- Function: closes one end of a ball bearing against dust and carries a rubber sealing lip on its inner face. The same part serves both ends.
- Measured from the bearing's axis and centre plane:
  - Outer ring, standing: end face at z = 5.5. Around it runs a bead 46 mm across, with a 0.5 mm crest radius centred at z = 5. Behind the bead a 45 degree slope leads down to a 44.8 mm groove.
  - Inner ring, turning: 32.5 mm in diameter.
  - Lip: bonded on a flat band from 35.8 to 40 mm in diameter.
  - Beyond the plate: a turning collar at z = 8.5 at one end, a turning hub at z = 7.5 at the other.
  - A rubber ring is stretched over the rim later; keep the rim within 47 mm.
- It must never come off or turn. Dusty, sometimes damp air.
- Quantity: 200,000 a year.

A thin pressing is enough, because the plate carries only the lip. It is blanked and drawn from 0.38 mm DC01, then pierced, zinc plated and yellow passivated against damp, and primed for the rubber.

The 33.3 mm hole runs 0.4 mm from the inner ring, so the plate is a gap seal ahead of the lip. The middle is dished outward by 0.82 mm to make depth for the lip. It stays flat to 40.5 mm, past the bond. Its outer face lies at z = 6.7, which leaves 1.8 mm to the collar and 0.8 mm to a hub.

The rim holds the plate without screws or an added ring. As it leaves the press, the skirt is straight and 46.1 mm inside, so it slips over the bead. After fitting, only its last 0.9 mm or so is rolled in against the 45 degree slope. The program shows the plate rolled in; set `rolled` to False for the pressing to be made. The finished rim is 46.8 mm across, inside the 47 mm limit.

CAD program (CadQuery, mm):

```python
"""Seal plate."""

from math import cos, radians, sin
import cadquery as cq

OUTER_W = 11
BEAD_D = 46
BEAD_R = 0.5
FLANK_ANGLE = 45
BEAD_X = BEAD_D / 2 - BEAD_R
PLATE_T, PLATE_BEND_R = 0.38, 0.95
CROWN_D, CROWN_Z, WALL_ANGLE = 40.5, 6.7, 30
PLATE_HOLE_D = 33.3  # a gap seal ahead of the lip
CURL_R, HEM, SKIRT_PLAY = BEAD_R + PLATE_T / 2, 0.4, 0.1  # before rolling, the skirt is straight and slips over the bead
SKIRT_L = HEM + CURL_R * radians(FLANK_ANGLE)
BOND_Z = CROWN_Z - PLATE_T
rolled = True
hole_d = PLATE_HOLE_D

curl_angle, hem, play = (90 + FLANK_ANGLE, HEM, 0) if rolled else (90, SKIRT_L, SKIRT_PLAY / 2)
z, depth = CROWN_Z - PLATE_T / 2, BOND_Z - OUTER_W / 2
wall_length = (depth - 2 * PLATE_BEND_R * (1 - cos(radians(WALL_ANGLE)))) / sin(radians(WALL_ANGLE))
foot_x = CROWN_D / 2 + 2 * PLATE_BEND_R * sin(radians(WALL_ANGLE)) + wall_length * cos(radians(WALL_ANGLE))


def skin(h):
    """Corner points of the plate's section, hole to hem, at height h above its mid-line."""
    wall, curl = radians(WALL_ANGLE), radians(curl_angle)
    bend_r, foot_r, curl_r = PLATE_BEND_R + h, PLATE_BEND_R - h, CURL_R + h
    flange_z = z - depth
    curl_x = BEAD_X + play + curl_r * sin(curl)
    curl_z = flange_z - CURL_R + curl_r * cos(curl)
    return [
        (hole_d / 2, z + h),
        (CROWN_D / 2, z + h),
        (CROWN_D / 2 + bend_r * sin(wall), z - PLATE_BEND_R + bend_r * cos(wall)),
        (foot_x - foot_r * sin(wall), flange_z + PLATE_BEND_R - foot_r * cos(wall)),
        (foot_x, flange_z + h),
        (BEAD_X + play, flange_z + h),
        (curl_x, curl_z),
        (curl_x + hem * cos(curl), curl_z - hem * sin(curl)),
    ]


top = skin(PLATE_T / 2)
bottom = skin(-PLATE_T / 2)[::-1]

result = (
    cq.Workplane("XZ")
    .moveTo(*top[0])
    .lineTo(*top[1])  # crown
    .tangentArcPoint(top[2], relative=False)  # bend
    .lineTo(*top[3])  # wall
    .tangentArcPoint(top[4], relative=False)  # foot
    .lineTo(*top[5])  # flange
    .tangentArcPoint(top[6], relative=False)  # curl
    .lineTo(*top[7])  # hem
    .lineTo(*bottom[0])
    .lineTo(*bottom[1])
    .tangentArcPoint(bottom[2], relative=False)
    .lineTo(*bottom[3])
    .tangentArcPoint(bottom[4], relative=False)
    .lineTo(*bottom[5])
    .tangentArcPoint(bottom[6], relative=False)
    .lineTo(*bottom[7])
    .close()
    .revolve(360, (0, 0, 0), (0, 1, 0))
)
```
